- One of four stacked, identical trays in a splice box; it stores 24 fusion splices and their bare fibre.
- Datum: centre of the floor's underside; y lengthwise.
- Sleeves: 40 or 60 long, 2.4 to 3 across. Fibre radius: 30 at least.
- Trays stack at 8.5 mm pitch and turn about the line x 58.5, z 0, on two pins of 3 × 14, between |y| 71 and 85. This tray carries the next leaf's pins at z 8.5.
- Each leaf opens 80° or more and stops there. Shut, it is held by the tray below until a finger frees it.
- The lowest tray is held by four 4.2 mm screws at (±16, ±41.25).
- Tubes arrive from both ends, at the hinge side.
- Room: x −62 to 65.
- −40 to +65 °C; 120,000 a year.

Fibre radius sets the width. The tray is 110 wide, with curved end walls of 53 mm radius. Two banks of six slots, two sleeves to a slot, hold 24. The innermost slot is 25.8 mm off centre, so the tightest half turn is (53 + 25.8) / 2 = 39 mm.

It is white ABS, injection moulded, with a 1.6 mm floor and 2 mm walls. Slots are 3.1 wide. Springy fingers narrow them to 2.2, so thin and thick sleeves both stay put. Six tabs keep the fibre down. Windows in the floor let steel form the undersides of tabs and fingers; only the hinge eyes and the catch need side cores.

The tray's own eyes turn on the pins, and the eyes for the next leaf grip theirs. Heels stop a leaf at 95 degrees. On the free side a springy arm hooks the leaf above. Slits near the corners take ties for the tubes.

The part in FreeCAD (millimetres):

```python
"""Splice tray."""

from math import cos, degrees, radians, sin, tan

import FreeCAD as App
import Part
from FreeCAD import Vector

DRAFT = 1
SHUT_OFF = 3  # the draft where steel shuts on steel
SHUT_LEAN = tan(radians(SHUT_OFF))
RIB = 3
FIN_PITCH = 27.5
PLAY = 0.3
TRAY_W = 110
TRAY_L = 170
TRAY_H = 8.5
TRAY_FLOOR = 1.6
TRAY_WALL = 2
TRAY_R = TRAY_FLOOR / 2  # where walls meet the floor
LOOP_Y, LOOP_ARC, LOOP_R = 30, 110, TRAY_W / 2 - TRAY_WALL
CORNER_L, CORNER_T = 24, 2.8  # a thicker floor outside the loop ties each hinge to the loop's wall
TRAY_SCREW_X = 16
TRAY_SCREW_Y = 1.5 * FIN_PITCH
TRAY_SCREWS = [(i * TRAY_SCREW_X, j * TRAY_SCREW_Y) for j in (-1, 1) for i in (-1, 1)]
TRAY_HOLE = 4.5
SLOTS, SLOT_PITCH, SLOT_X, SLOT_RIB, SLOT_L = 6, 4.3, 36.5, 1.2, 5  # 2 x 6 slots, each for two sleeves 40 to 60 long and 2.4 to 3 across
FINGER_Y, FINGER_L, FINGER_T, FINGER_SET = 14, 13, 1.2, 0.9  # two fingers narrow a slot to 2.2, and press its sleeves against the next ribs
BARB_Z, BARB_H, BARB_L, BARB_W = 7.1, 1.2, 3, 0.4  # a lip on each finger's tip
TAB_W, TAB_L, TAB_Y, TIE_AT = 10, 10, 38, (46, 76)
TABS = [(0, -LOOP_Y - LOOP_R, 90), (0, LOOP_Y + LOOP_R, -90), (-LOOP_R, -TAB_Y, 0), (-LOOP_R, TAB_Y, 0), (LOOP_R, -TAB_Y, 180), (LOOP_R, TAB_Y, 180)]  # x, y, angle
HINGE_PIN_D, KNUCKLE_R, KNUCKLE_L, HEEL_R, TRAY_OPEN = 3, 3.2, 7, 5, 95  # closed eyes; the heels of an open leaf lie flat on the leaf below
HINGE_X = TRAY_W / 2 + PLAY + KNUCKLE_R
FORK_END, HEEL_END = TRAY_L / 2, TRAY_L / 2 - KNUCKLE_L - PLAY  # y: the eye for the next leaf, and the leaf's own
CATCH_Y = 38
CATCH_L = 19
CATCH_T = 2
CATCH_H = 4
CATCH_GAP = 1.6
HOOK_L, HOOK_W, STAPLE = 5, 1.1, 2
CATCH_X = -TRAY_W / 2 - CATCH_GAP - CATCH_T  # the arm's outer face
STUB_D, STUB_Y = 4, -12  # a leaf is fed near its middle; the sprue is cut off level with the knuckles


def pad(x0, x1, y0, y1, z0, z1, draft=DRAFT):
    """A block, full size at z0 and narrower at z1."""
    x, y, height = (x1 - x0) / 2, (y1 - y0) / 2, abs(z1 - z0)
    inset = height * tan(radians(draft))
    block = Part.makeWedge(-x, 0, -y, inset - y, inset - x, x, height, y, y - inset, x - inset)
    block = block.rotated(Vector(0, 0, 0), Vector(1, 0, 0), 90 if z1 > z0 else -90)
    return block.translated(Vector((x0 + x1) / 2, (y0 + y1) / 2, z0))


def turned(body, angle):
    return body.rotated(Vector(0, 0, 0), Vector(0, 0, 1), angle)


def mirrored(body):
    return body.mirror(Vector(0, 0, 0), Vector(0, 1, 0))


def eye_cylinder(radius, y, z):
    return Part.makeCylinder(radius, KNUCKLE_L, Vector(HINGE_X, y, z), Vector(0, -1, 0))


def knuckle():
    """The eye on which a leaf turns, with its heel."""
    reach, low = HINGE_X - LOOP_R - 1, KNUCKLE_R + PLAY
    centre = Vector(HINGE_X, HEEL_END, 0)
    start, middle, end = [
        centre + Vector(HEEL_R * cos(radians(a)), 0, HEEL_R * sin(radians(a)))
        for a in (TRAY_OPEN - 90, TRAY_OPEN - 70, TRAY_OPEN - 50)
    ]
    outline = Part.Wire([
        Part.LineSegment(centre, start).toShape(),
        Part.Arc(start, middle, end).toShape(),
        Part.LineSegment(end, centre).toShape(),
    ])
    heel = Part.Face(outline).extrude(Vector(0, -KNUCKLE_L, 0))
    foot = Part.makeBox(reach, KNUCKLE_L, low, Vector(HINGE_X - reach, HEEL_END - KNUCKLE_L, 0))
    return (
        eye_cylinder(KNUCKLE_R, HEEL_END, 0)
        .fuse(heel)
        .fuse(foot)
        .cut(eye_cylinder(HINGE_PIN_D / 2 + 0.1, HEEL_END, 0))
    )


def fork():
    """The eye that holds the next leaf's pin, and the bar on which that leaf's heel stops."""
    reach, low = HINGE_X - LOOP_R - 1, KNUCKLE_R + PLAY
    foot = Part.makeBox(reach, KNUCKLE_L, TRAY_H - low, Vector(HINGE_X - reach, FORK_END - KNUCKLE_L, low))
    bar = Part.makeBox(
        reach, 2 * KNUCKLE_L + PLAY, TRAY_H - 2 * low,
        Vector(HINGE_X - reach, FORK_END - 2 * KNUCKLE_L - PLAY, low),
    )
    return (
        eye_cylinder(KNUCKLE_R, FORK_END, TRAY_H)
        .fuse(foot)
        .cut(eye_cylinder(HINGE_PIN_D / 2 - 0.05, FORK_END, TRAY_H))
        .fuse(bar)
    )


def staple():
    """A lifting tab on the free edge, through which the hook of the tray below comes up."""
    root = -LOOP_R - 1
    reach = root - CATCH_X + PLAY
    y = CATCH_Y + CATCH_L - HOOK_L / 2
    width = HOOK_L + 1
    eye = Part.makeBox(reach, width, TRAY_FLOOR, Vector(root - reach, y - width / 2, 0))
    return Part.makeBox(
        reach + STAPLE, width + 2 * STAPLE, TRAY_FLOOR,
        Vector(root - reach - STAPLE, y - width / 2 - STAPLE, 0),
    ).cut(eye)


def catch():
    """A springy arm beside the wall, and its hook."""
    x, seat, top = CATCH_X, TRAY_H + TRAY_FLOOR + 0.2, 2 * TRAY_H - CATCH_H - PLAY
    arm = Part.makeBox(CATCH_T, CATCH_L + 1, CATCH_H, Vector(x, CATCH_Y - 1, TRAY_H - CATCH_H))
    points = [(x, TRAY_H), (x + CATCH_T, TRAY_H), (x + CATCH_T, top), (x + PLAY, top), (x - HOOK_W, seat + 0.4), (x - HOOK_W, seat), (x, seat), (x, TRAY_H)]
    outline = Part.makePolygon([Vector(px, CATCH_Y + CATCH_L, pz) for px, pz in points])
    hook = Part.Face(outline).extrude(Vector(0, -HOOK_L, 0))
    return pad(x, -LOOP_R - 1, CATCH_Y - RIB, CATCH_Y, 0, TRAY_H).fuse(arm).fuse(hook)


def sprue_stub():
    tip = STUB_D / 2 - KNUCKLE_R * tan(radians(DRAFT))
    return Part.makeCone(STUB_D / 2, tip, KNUCKLE_R, Vector(0, STUB_Y, 0), Vector(0, 0, -1))


def tab_window():
    """Its three free sides lean further than the one in the wall."""
    return pad(-TAB_L, TAB_L + 0.6, -TAB_W / 2 - 0.6, TAB_W / 2 + 0.6, 0, TRAY_H - TRAY_FLOOR, SHUT_OFF).common(
        pad(-0.4, 2 * TAB_L, -TAB_W, TAB_W, 0, TRAY_H)
    )


def finger_window():
    """Frees the fingers of one bank from the floor."""
    half, end = (SLOTS * SLOT_PITCH + SLOT_RIB) / 2 + BARB_Z * SHUT_LEAN, FINGER_Y + BARB_Z * SHUT_LEAN
    return pad(SLOT_X - half, SLOT_X + half, -end, end, 0, BARB_Z, SHUT_OFF)


def sleeve_bank():
    """Stiff ribs at both ends of each slot; from them, springy fingers with a lip slant into it."""
    finger = pad(-FINGER_T / 2, FINGER_T / 2, -FINGER_L, 1, BARB_Z, TRAY_FLOOR, DRAFT / 2).fuse(
        pad(-FINGER_T / 2, FINGER_T / 2 + BARB_W, -FINGER_L, BARB_L - FINGER_L, BARB_Z, BARB_Z + BARB_H, 20)
    )
    finger = turned(finger, degrees(FINGER_SET / FINGER_L))
    rib = pad(-SLOT_RIB / 2, SLOT_RIB / 2, -0.2, SLOT_L, 0, BARB_Z + BARB_H, DRAFT / 2)
    places = [Vector(SLOT_X + (i - SLOTS / 2) * SLOT_PITCH, FINGER_Y, 0) for i in range(SLOTS + 1)]
    ribs = [rib.translated(place) for place in places]
    fingers = [finger.translated(place) for place in places[:-1]]
    bank = ribs[0].multiFuse(ribs[1:] + fingers)
    return bank.fuse(mirrored(bank))


# the loop's wall, with a strip of floor on either side
lean = tan(radians(DRAFT))
inner, outer = LOOP_R, LOOP_R + TRAY_WALL
middle = LOOP_R + TRAY_WALL / 2
section = Part.Face(Part.makePolygon([
    Vector(x, 0, z)
    for x, z in [
        (middle - TRAY_WALL, 0),
        (middle + TRAY_WALL, 0),
        (middle + TRAY_WALL, CORNER_T),
        (outer - CORNER_T * lean, CORNER_T),
        (outer - TRAY_H * lean, TRAY_H),
        (inner + TRAY_H * lean, TRAY_H),
        (inner + TRAY_FLOOR * lean, TRAY_FLOOR),
        (middle - TRAY_WALL, TRAY_FLOOR),
        (middle - TRAY_WALL, 0),
    ]
]))
loop = section.revolve(Vector(0, 0, 0), Vector(0, 0, 1), LOOP_ARC)
loop = loop.makeFillet(TRAY_R, [
    e for e in loop.Edges
    if isinstance(e.Curve, Part.Circle)
    and inner < e.Curve.Radius < outer
    and TRAY_FLOOR / 2 < e.Curve.Center.z < TRAY_H / 2
])
loop = turned(loop, 90 - LOOP_ARC / 2).translated(Vector(0, LOOP_Y, 0))

floor_w = TRAY_W - TRAY_WALL
corners = Part.makeBox(floor_w, CORNER_L, CORNER_T, Vector(-floor_w / 2, TRAY_L / 2 - CORNER_L, 0)).cut(
    Part.makeCylinder(LOOP_R + TRAY_WALL / 2, CORNER_T, Vector(0, LOOP_Y, 0))
)
wall = pad(LOOP_R, TRAY_W / 2, -TRAY_L / 2, TRAY_L / 2, 0, TRAY_H)
tray = Part.makeBox(floor_w, TRAY_L, TRAY_FLOOR, Vector(-floor_w / 2, -TRAY_L / 2, 0))
tray = tray.cut([Part.makeCylinder(TRAY_HOLE / 2, TRAY_FLOOR, Vector(x, y, 0)) for x, y in TRAY_SCREWS])
tray = tray.multiFuse([corners, mirrored(corners), wall, turned(wall, 180)]).removeSplitter()
tray = tray.makeFillet(TRAY_R, [
    e for e in tray.Edges
    if e.Length > TRAY_H
    and abs(e.Vertexes[0].Y - e.Vertexes[-1].Y) > e.Length - 1e-6
    and TRAY_FLOOR / 2 < e.CenterOfMass.z < TRAY_H / 2
])

# for ties round the incoming tubes
ties = [
    (i * TIE_AT[0] + k, j * TIE_AT[1] + m)
    for i in (-1, 1) for j in (-1, 1) for k in (-4, 4) for m in (-4, 4)
]
tray = tray.cut([Part.makeBox(2, 3.5, CORNER_T, Vector(x - 1, y - 1.75, 0)) for x, y in ties])

window, bank = finger_window(), sleeve_bank()
tray = tray.cut([turned(window, angle) for angle in (0, 180)])
tray = tray.multiFuse([turned(body, angle) for angle in (0, 180) for body in (bank, loop)])

tab = pad(-1, TAB_L, -TAB_W / 2, TAB_W / 2, TRAY_H - TRAY_FLOOR, TRAY_H)
tray = tray.multiFuse([turned(tab, angle).translated(Vector(x, y, 0)) for x, y, angle in TABS])
tray = tray.cut([turned(tab_window(), angle).translated(Vector(x, y, 0)) for x, y, angle in TABS])

hinge = knuckle().fuse(fork())
tray = tray.multiFuse([hinge, mirrored(hinge), staple(), catch(), sprue_stub()])

result = tray.removeSplitter()
Part.show(result)
```
